On top of a pool vacuum's hull, this part carries a turning pump head and guides its water jet, which leaves behind at x = −6, y = 84, z = 124 to 141, slanting about 15° toward +x, or in front, turned by 180°. From the head's axis and the floor (front at −y), it meets the base at z = 58.5 on corners (±59, −135), (±133, −62), (±133, 32), (±60, 157.5), above a filter reaching z = 93; a slide ring with a Ø99.8 spigot sits at z = 119.5, a Ø110 keeper plate turns below with its top at z = 110 and lifts with 60 N, and a spider has four seats at radius 62 on the diagonals, at z = 98.6. Stops with 10.4 × 14 feet and 6.9 × 4.3 legs plug in at x = ±100, z = 110.3, and latch bars Ø3.4 turn at x = ±128.5, z = 66.5, y = −39 and 7. It must sink without trapped air; 60,000 a year.

The head's bearing, its stops and the jet's guides must stay in line, so they share one ABS moulding with 3.5 mm walls. The top is arched both ways, and ten ribs stiffen it underneath.

- The neck has a Ø100 bore for the slide ring. Its foot, at z = 110.8, stands 0.8 mm above the keeper plate and takes the 60 N when the machine is lifted.
- Four Ø7 bosses reach down to the spider.
- At each end a 55 mm wide deck carries two fins, 38 mm apart, centred 17.5 mm off the middle on the side to which the jet slants.
- Eighteen Ø3 vents let air out from under the top, the decks and the neck. Vents under the top and one at y = ±129 in each deck would leave about 27 ml, which lifts with 0.27 N: 11 ml in the front deck's overhang, 7 ml in the rear one's, 2 ml under the rear deck between its vent and the end wall, and 7 ml in the groove round the neck's bore. So each overhang has a vent of its own near its tip, where its roof is highest, at (17.5, 175) and (−17.5, −175), and the rear deck's inner vent sits close to the end wall, at y = 150. Two more go up through the neck's top at y = ±54.7. The slide ring covers them, so a channel 4 mm wide and 1.5 mm deep leads from each out through the neck's rim.
- Latch bars snap through 3.1 mm throats into Ø3.6 bearings.

Stop sockets and vents are open along the vertical pull, and the slit bearings spring off the mould, so it needs no slides. It parts on the seam and along the decks' lower edges.

The model, in CadQuery:

```python
"""Cover."""

import math
import cadquery as cq

DRAFT = 1
PILOT = 2.3
BOSS = 7
WALL = 3.5
WALL_R = WALL / 2
SEAM = 58.5
HALF_WIDTH, FRONT, REAR = 133, -135, 157.5
HULL = [(59, FRONT, 10), (HALF_WIDTH, -62, 5), (HALF_WIDTH, 32, 5), (60, REAR, 18)]
RECESS_Y = -16
RECESS_LENGTH = 75
CROWN, DOME_R, ARCH_R = 117.5, 295, 1200
ARCH = [(0, CROWN), (45, 116.7), (85, 114.1), (110, 111.3), (123, 107.3), (130, 98), (132.2, 82), (HALF_WIDTH, SEAM), (133.6, 40)]
FRONT_LEAN, CHEEK_LEAN, BAND_LEAN, CREST_R = 24, 7, 2, 4
TAIL_FOOT = [(190, 16, 0), (150, 32, 25), (58, REAR + 0.6, 22)], 66  # where the tail's facets start; a ramp leads into them behind each shoulder
TAIL_TOP = [(130, 33, 0), (88, 50, 25), (48.5, 104, 14)], 104
RECESS = [(125.3, SEAM - 5, -0.4, 3), (123.8, 79, 1.4, 3.5), (113, 119, 7, 9)]  # (x, z, added length, corner radius)
NECK_R, NECK_BORE, NECK_TOP, NECK_FOOT = 60.5, 50, 119.5, 110.8
DECK_X, DECK_WIDTH, DECK_TIP, DECK_LEAN = -17.5, 55, 182.5, 4
DECK_TOP = [(80, 98.5), (122, 102.5), (190, 112.5)]  # (distance from the axis, height)
DECK_UNDER = {-1: [(0.3 - FRONT, 75), (160, 91), (190, 101)], 1: [(REAR + 0.3, 72), (171, 90), (190, 105)]}
DECK_BLEND, FIN_BLEND = {-1: 3, 1: 1.2}, 1.2
FIN_GAP, FIN_Z, FIN_ROOT, FIN_DRAFT = 38, 105, 3, 0.55
FIN = [(115, 100.5, 0), (123, 104, 8), (128, 157.5, 3), (174.5, 161.5, 30), (176, 109, 0)]
VENT_D, VENTS = 3, [(100.5, -65), (25, -61.5), (61, -25.5), (90, 28.5), (61, 25.5), (25, 61.5)]
DECK_VENTS = {-1: (129, 175), 1: (150, 175)}  # distances from the axis: inside the end wall, and near the overhang's tip
NECK_VENT_Y, NECK_CHANNEL = 54.7, (4, 1.5)  # the channel's width and depth; it leads the air out from under the slide ring
STOP_X, STOP_SEAT, STOP_PLATE, STOP_HOLE, STOP_SOCKET = 100, 110.3, (10.4, 14), (7, 4.4), 7
PIVOT_X, PIVOT_Z, PIVOT_D, LUGS = 128.5, 66.5, 3.4, (RECESS_Y - 23, RECESS_Y + 23)
LATCH_ARM = 3.2
LUG_THROAT = 3.1
COVER_RIBS = [(35, 92), (55, 92), (125, 92), (145, 92), (200, 108), (225, 124), (237, 124), (303, 124), (315, 124), (340, 108)]
RING_ROOT_R = 1  # under the slide ring's flange; the neck's chamfer clears it
SPIDER_R = 62
SPIDER_Z = 96.4
SPIDER_T = 2.2


def tan(degrees):
    return math.tan(math.radians(degrees))


def polar(radius, degrees):
    return radius * math.cos(math.radians(degrees)), radius * math.sin(math.radians(degrees))


def both(half):
    """A whole plan, or a list of places, from its half at +x."""
    return [*half, *((-p[0], *p[1:]) for p in reversed(half) if p[0])]


def oblong(length, width, radius=0, at=(0, 0)):
    return [(at[0] + i * length / 2, at[1] + j * width / 2, radius) for i, j in ((1, -1), (1, 1), (-1, 1), (-1, -1))]


def inset(plan, by):
    """The plan with its sides moved inward; by is one distance, or one for the side that ends at each corner."""
    by = by if isinstance(by, list) else [by] * len(plan)
    out = []
    for k, (x, y, radius) in enumerate(plan):
        before, after, p, q = plan[k - 1], plan[(k + 1) % len(plan)], by[k], by[(k + 1) % len(plan)]
        a = cq.Vector(before[1] - y, x - before[0]).normalized()
        b = cq.Vector(y - after[1], after[0] - x).normalized()
        turn = a.x * b.y - a.y * b.x
        shift = ((p * b.y - q * a.y) / turn, (q * a.x - p * b.x) / turn) if abs(turn) > 1e-6 else (p * a.x, p * a.y)
        out.append((x + shift[0], y + shift[1], radius and max(radius - math.copysign(min(p, q, key=abs), turn * (p + q)), 0.6)))
    return out


def outline(plan, plane):
    """A closed wire from corners (u, v) or (u, v, radius)."""
    points = [cq.Vector(p[0], p[1]) for p in plan]
    path = cq.Workplane(plane)
    for k, corner in enumerate(points):
        radius = plan[k][2] if len(plan[k]) > 2 else 0
        start = corner
        if radius:
            a, b = (points[k - 1] - corner).normalized(), (points[(k + 1) % len(points)] - corner).normalized()
            half = a.getAngle(b) / 2
            reach = radius / math.tan(half)
            start = corner + a * reach
            middle_point = corner + (a + b).normalized() * (radius / math.sin(half) - radius)
            end_point = corner + b * reach
        path = path.lineTo(start.x, start.y) if k else path.moveTo(start.x, start.y)
        if radius:
            path = path.threePointArc((middle_point.x, middle_point.y), (end_point.x, end_point.y))
    return path.close()


def level(z):
    return cq.Plane((0, 0, z), (1, 0, 0), (0, 0, 1))


def loft(wires, ruled=True):
    return cq.Workplane(obj=cq.Solid.makeLoft(wires, ruled))


def drafted(plan, z0, z1, draft=DRAFT):
    """The plan at z0, drawn to z1 and narrowing on the way."""
    by = [abs(z1 - z0) * tan(d) for d in draft] if isinstance(draft, list) else abs(z1 - z0) * tan(draft)
    return loft([outline(plan, level(z0)).val(), outline(inset(plan, by), level(z1)).val()])


def pegs(places, d, z0, z1, draft=DRAFT):
    """Round bosses or holes: d across at z0, narrowing toward z1."""
    cone = cq.Solid.makeCone(d / 2, d / 2 - (z1 - z0) * tan(draft), z1 - z0, cq.Vector(0, 0, z0))
    return cq.Workplane("XY").pushPoints(places).eachpoint(lambda at: cone.moved(at))


def turned(profile):
    """A profile of (radius, z) revolved about the upright axis."""
    return outline(profile, cq.Plane((0, 0, 0), (1, 0, 0), (0, -1, 0))).revolve(360, (0, 0), (0, 1))


def across(profile, x0, x1):
    """A profile of (y, z) extruded from x0 to x1."""
    return outline(profile, cq.Plane((x0, 0, 0), (0, 1, 0), (1, 0, 0))).extrude(x1 - x0)


def over(line, drop=0):
    """All that lies above a smooth curve through (y, z) points, lowered by drop, from side to side."""
    points = [(y, z - drop) for y, z in line]
    return (
        cq.Workplane("YZ", origin=(-150, 0, 0))
        .spline(points)
        .line(0, 150)
        .lineTo(points[0][0], points[0][1] + 150)
        .close()
        .extrude(300)
    )


def middle(edge):
    return edge.positionAt(0.5)


def corners(part, y, z):
    """The sharp edges whose middles lie between these limits."""
    faces, out = part.faces().vals(), []
    for edge in part.edges().vals():
        at = middle(edge)
        if y[0] - 0.01 < at.y < y[1] + 0.01 and z[0] - 0.01 < at.z < z[1] + 0.01:
            normals = [f.normalAt(at) for f in faces if any(edge.isSame(e) for e in f.Edges())]
            if len(normals) == 2 and normals[0].cross(normals[1]).Length > 0.4:
                out.append(edge)
    return out


def seams(body, *parts):
    """The edges of the body that none of its parts had."""
    old = cq.Compound.makeCompound([e for part in parts for e in part.edges().vals()])
    return body.edges().filter(lambda e: cq.Vertex.makeVertex(*e.positionAt(0.4).toTuple()).distance(old) > 0.005)


def join(body, part, blend, above=0):
    """The body and the part in one, with a fillet where they meet above a height."""
    return seams(body.union(part), body, part).filter(lambda e: middle(e).z > above).fillet(blend)


SPIDER_SCREWS = [polar(SPIDER_R, 45 + 90 * k) for k in range(4)]


def dome(t):
    """The cover's top and shoulders, t under the skin: the arch swung about a crosswise axis."""
    points = [cq.Vector(x, 0, z) for x, z in both(ARCH[::-1])]
    params = [0.0]
    for p, q in zip(points, points[1:]):
        params.append(params[-1] + (q - p).Length)
    arch = cq.Edge.makeSpline(points, parameters=params)
    curve = [p + arch.tangentAt(u, mode="parameter").cross(cq.Vector(0, 1, 0)) * t for p, u in zip(points, params)]
    section = (
        cq.Workplane("XZ")
        .spline([(p.x, p.z) for p in curve])
        .line(0, -70)
        .lineTo(curve[0].x, curve[0].z - 70)
        .close()
        .val()
    )
    axis = cq.Vector(0, 0, CROWN - DOME_R), cq.Vector(1, 0, CROWN - DOME_R)
    return [section.rotate(*axis, angle) for angle in range(-45, 46, 15)]


def crown(x, y):
    """The height of the cover's top, away from its shoulders."""
    return CROWN - x * x / (2 * ARCH_R) - y * y / (2 * DOME_R)


def recess(side, t):
    """The hollow for a latch, grown by t."""
    return loft([
        outline(inset(oblong(60, RECESS_LENGTH + more, r, (side * (x + 30), RECESS_Y)), -t), level(z)).val()
        for x, z, more, r in RECESS
    ])


def hood(t):
    """The cover's main body, t under the skin."""
    foot = SEAM - 4
    leans = [FRONT_LEAN, CHEEK_LEAN, 0, BAND_LEAN, BAND_LEAN, BAND_LEAN, 0, CHEEK_LEAN]
    walls = inset(both(HULL), [-6 if not a else t / math.cos(math.radians(a)) - (SEAM - foot) * tan(a) for a in leans])
    body = loft(dome(t), ruled=False).intersect(drafted(walls, foot, CROWN + 2, leans))

    low, high = (inset(both(plan), [t * k for k in (0, 1, 1.4, 1.75, 1.4, 1)])[:3] for plan, _ in (TAIL_FOOT, TAIL_TOP))
    rise = TAIL_TOP[1] - TAIL_FOOT[1]
    ends = [
        (z, [tuple(p + (q - p) * (z - TAIL_FOOT[1]) / rise for p, q in zip(a, b)) for a, b in zip(low, high)])
        for z in (foot - 1, CROWN + 1)
    ]
    body = body.intersect(loft([outline(both([(250, -150, 0), *plan]), level(z)).val() for z, plan in ends]))

    skin = max(body.faces().vals(), key=lambda f: f.Area() * (f.Center().z > SEAM + 10))
    crests = [e for e in skin.Edges() if middle(e).z > foot + 1]
    if t:
        tail = corners(body, y=(HULL[2][1], REAR), z=(SEAM, TAIL_TOP[1]))
        crests += [e for e in tail if not any(e.isSame(c) for c in crests)]
    body = body.newObject(crests).fillet(CREST_R - t / 2)

    for side in (1, -1):
        whole, hollow = body, recess(side, t)
        body = whole.cut(hollow)
        if side < 0 and not t:
            body = seams(body, whole, hollow).filter(lambda e: middle(e).z > foot + 1).fillet(1.5)
    return body


def deck_plan(end, t):
    """The tongue that carries a pair of fins, at the height of its tip; end is -1 in front and 1 behind."""
    plan = [(DECK_WIDTH / 2, 84, 0), (DECK_WIDTH / 2, DECK_TIP, 24), (-DECK_WIDTH / 2, DECK_TIP, 24), (-DECK_WIDTH / 2, 84, 0)]
    return inset([(end * (x - DECK_X), end * y, r) for x, y, r in plan], t)


def tongue(end, t):
    """A fin deck, t under the skin, carried down past the seam."""
    body = drafted(deck_plan(end, t), DECK_TOP[-1][1], SEAM - 8, -DECK_LEAN)
    body = body.cut(over(sorted((end * y, z) for y, z in DECK_TOP), t))
    return body if t else body.faces(">Z").edges().fillet(1.5)


def fin(end, x):
    """A fin that thins upward, with rounded edges."""
    sides = [cq.Plane((x + s * FIN_ROOT / 2, 0, FIN_Z), (0, 1, 0), (1, 0, s * tan(FIN_DRAFT))) for s in (-1, 1)]
    return (
        loft([outline([(end * y, z - FIN_Z, r) for y, z, r in FIN], side).val() for side in sides])
        .edges()
        .filter(lambda e: abs(middle(e).x - x) > 0.3 and (middle(e).z > 112 or e.Length() < 30))
        .fillet(0.8)
    )


def under_deck(end, radius=40):
    """The free space under a deck's overhang."""
    line = DECK_UNDER[end]
    root = line[0][0] - (line[0][1] - SEAM + 10) * tan(0.6)
    profile = [(root, SEAM - 10, 0), (*line[0], 0), (*line[1], radius), (*line[2], 0), (line[2][0], SEAM - 10, 0)]
    return across([(end * y, z, r) for y, z, r in profile], -70, 70)


def deck_rooms(end):
    """The hollow of a deck inside the cover's end wall, and the one outside it."""
    y, z = DECK_UNDER[end][0]
    out = []
    for way in (-1, 1):
        face = y - WALL * (way < 0)
        room = tongue(end, WALL).intersect(across([
            (end * (face - way * (z - SEAM + 10) * tan(0.6)), SEAM - 10),
            (end * (face + way * 45 * tan(0.6)), z + 45),
            (end * (y + way * 100), z + 45),
            (end * (y + way * 100), SEAM - 10),
        ], -70, 70))
        edges = corners(room, y=sorted((end * 90, end * DECK_TIP)), z=(SEAM, CROWN))
        out.append(room.newObject(edges).fillet(WALL_R))
    return out


def neck(t):
    edge = [(NECK_R - t, NECK_TOP - t, WALL_R)] if t else [(NECK_R, NECK_TOP - 0.5), (NECK_R - 0.5, NECK_TOP)]
    return turned([(0, 95), (NECK_R + 0.6 - t, 95), *edge, (0, NECK_TOP - t)])


cover = join(hood(0), neck(0), 1.5)
for end in (-1, 1):
    deck = tongue(end, 0)
    for x in (-end * DECK_X - FIN_GAP / 2, -end * DECK_X + FIN_GAP / 2):
        deck = join(deck, fin(end, x), FIN_BLEND)
    deck = deck.cut(under_deck(end))
    cover = join(cover, deck, DECK_BLEND[end], above=SEAM + 6)
cover = cover.cut(cq.Workplane("XY").box(400, 500, SEAM, centered=(True, True, False)))

cover_room = hood(WALL).union(neck(WALL))
for end in (-1, 1):
    inner, outer = deck_rooms(end)
    cover_room = cover_room.union(inner)
    cover = cover.cut(outer)
cover = cover.cut(cover_room)

fittings = cq.Workplane("XY")
# Ribs under the top
for a, reach in COVER_RIBS:
    top = [(r, crown(*polar(r, a)) - CROWN - WALL / 2) for r in (NECK_R - 1.5 + (reach - NECK_R) * k / 3 for k in range(4))]
    profile = [*top, (top[3][0] - 1, top[3][1] - 4), (top[0][0] + 0.2, top[0][1] - 9)]
    sides = [
        cq.Plane((*polar(s * 1.1, a - 90), CROWN), (*polar(1, a), 0), (*polar(1, a - 90), -s * tan(0.7)))
        for s in (-1, 1)
    ]
    fittings = fittings.union(loft([outline(profile, side).val() for side in sides]))
# The seat of the slide ring, and bosses for the spider
fittings = fittings.union(pegs(SPIDER_SCREWS, BOSS, SPIDER_Z + SPIDER_T, crown(*SPIDER_SCREWS[0]) - 1.5, -0.6))
fittings = fittings.union(turned([
    (NECK_BORE - 1, NECK_FOOT), (NECK_BORE + 2.2, NECK_FOOT), (NECK_BORE + 2.5, NECK_TOP - 1), (NECK_BORE - 1, NECK_TOP - 1),
]))
for side in (1, -1):
    fittings = fittings.union(
        drafted(oblong(STOP_PLATE[0] + 4, STOP_PLATE[1] + 4, 2, (side * STOP_X, 0)), STOP_SEAT + 0.8, STOP_SEAT - 2)
    ).union(
        drafted(oblong(STOP_HOLE[0] + 4, STOP_HOLE[1] + 4, 2, (side * STOP_X, 0)), STOP_SEAT - 1, STOP_SEAT - STOP_SOCKET)
    )
    for y in LUGS:
        fittings = fittings.union(
            drafted(oblong(9.4, 3.2, 0, (side * (PIVOT_X - 1.1), y)), SEAM, PIVOT_Z + LATCH_ARM / 2, 0.6)
        )
cover = (
    cover.union(fittings)
    .edges("%CIRCLE")
    .filter(lambda e: abs(middle(e).z - (NECK_TOP - WALL)) < 0.01 and NECK_BORE < e.radius() < NECK_BORE + 3)
    .fillet(WALL_R)
)

openings = turned([
    (0, NECK_FOOT - 1),
    (NECK_BORE, NECK_FOOT - 1),
    (NECK_BORE + 0.1, NECK_TOP - RING_ROOT_R),
    (NECK_BORE + RING_ROOT_R + 0.4, NECK_TOP + 0.3),
    (0, NECK_TOP + 0.3),
])
openings = openings.union(pegs(SPIDER_SCREWS, PILOT, SPIDER_Z + SPIDER_T, SPIDER_Z + 13, 0.5))
for side in (1, -1):
    # Seat and hole for a stop
    openings = openings.union(
        drafted(oblong(STOP_PLATE[0] + 0.4, STOP_PLATE[1] + 0.4, 0.7, (side * STOP_X, 0)), STOP_SEAT, CROWN, -DRAFT)
    ).union(
        drafted(oblong(*STOP_HOLE, 0, (side * STOP_X, 0)), STOP_SEAT - STOP_SOCKET, STOP_SEAT + 1, -0.6)
    )
    # Open bearings in the lugs, slit so that a latch's bar can snap in
    for y in LUGS:
        openings = (
            openings
            .union(cq.Workplane("XZ", origin=(side * PIVOT_X, y, PIVOT_Z)).circle(PIVOT_D / 2 + 0.1).extrude(2, both=True))
            .union(drafted(oblong(LUG_THROAT, 4, 0, (side * PIVOT_X, y)), PIVOT_Z, PIVOT_Z + 2, 0))
            .union(drafted(oblong(1.6, 4, 0, (side * PIVOT_X, y)), PIVOT_Z, SEAM + 2.4))
        )
# Air vents
deck_vents = [(-end * DECK_X, end * y) for end in (-1, 1) for y in DECK_VENTS[end]]
openings = openings.union(
    cq.Workplane("XY", origin=(0, 0, 98))
    .pushPoints(both(VENTS) + deck_vents + [(0, -NECK_VENT_Y), (0, NECK_VENT_Y)])
    .circle(VENT_D / 2)
    .extrude(NECK_TOP + 1 - 98)
)
# Channels from the neck's vents out through its rim
for end in (-1, 1):
    channel = oblong(NECK_CHANNEL[0], 2 * (NECK_R - NECK_VENT_Y) + NECK_CHANNEL[0], 0, (0, end * NECK_R))
    openings = openings.union(drafted(channel, NECK_TOP - NECK_CHANNEL[1], NECK_TOP + 0.5, -DRAFT))

result = cover.cut(openings)
```
